The drone's hub is two flat plates, each 2 mm thick, whose inner faces stand 45 mm apart on six cast tubes. We need a post that ties the plates together at four places between those tubes and also hangs the battery box. An M4 x 10 screw comes from above through the top plate. Another comes from below through the box's 1.5 mm lip and the bottom plate. Both plates have 4.5 mm holes. Box, packs and camera weigh about 14 kg, and a hard touchdown is 5 g, so each post is pulled with about 170 N. Damp air reaches it. Its length must match the tubes, or the plates will bow. We build 600 a year.

The post has to set 45 mm exactly and take a screw at each end. It is a plain round turned from 6061-T6 bar, since every feature lies on one axis, and anodised against the damp.

The top screw enters 10 - 2 = 8 mm and the lower one 10 - 3.5 = 6.5 mm. Both ends are threaded 10 mm deep, so neither screw can bottom, and either end can go up. The tap drill runs 3 mm further for the tap's lead. About 17 mm stays solid in the middle.

A diameter of 8 mm leaves 2 mm of wall round the M4 thread. That ring has 38 mm², so 170 N makes under 5 MPa: the thread sets the diameter, not the pull. Chamfers of 0.3 mm keep burrs off the faces that set the length.

CAD program (build123d, mm):

```python
"""Hub pillar."""

from build123d import *

TAP_DRILL = {3: 2.5, 4: 3.3}
ROOT_H = 45
PILLAR_D, PILLAR_THREAD = 8, 10


def turned(profile):
    """A solid of revolution about z from its (radius, z) corners."""
    with BuildPart() as part:
        with BuildSketch(Plane.XZ):
            Polygon(*profile, align=None)
        revolve(axis=Axis.Z)
    return part.part


d = PILLAR_D
length = ROOT_H
thread = 4
depth = PILLAR_THREAD

r, t, core = d / 2, thread / 2, TAP_DRILL[thread] / 2
hole = [(t, 0), (t, depth), (core, depth), (core, depth + 3), (0, depth + 3 + 0.6 * core)]

result = turned([*hole[::-1], (r - 0.3, 0), (r, 0.3), (r, length - 0.3), (r - 0.3, length), *[(x, length - z) for x, z in hole]])
```
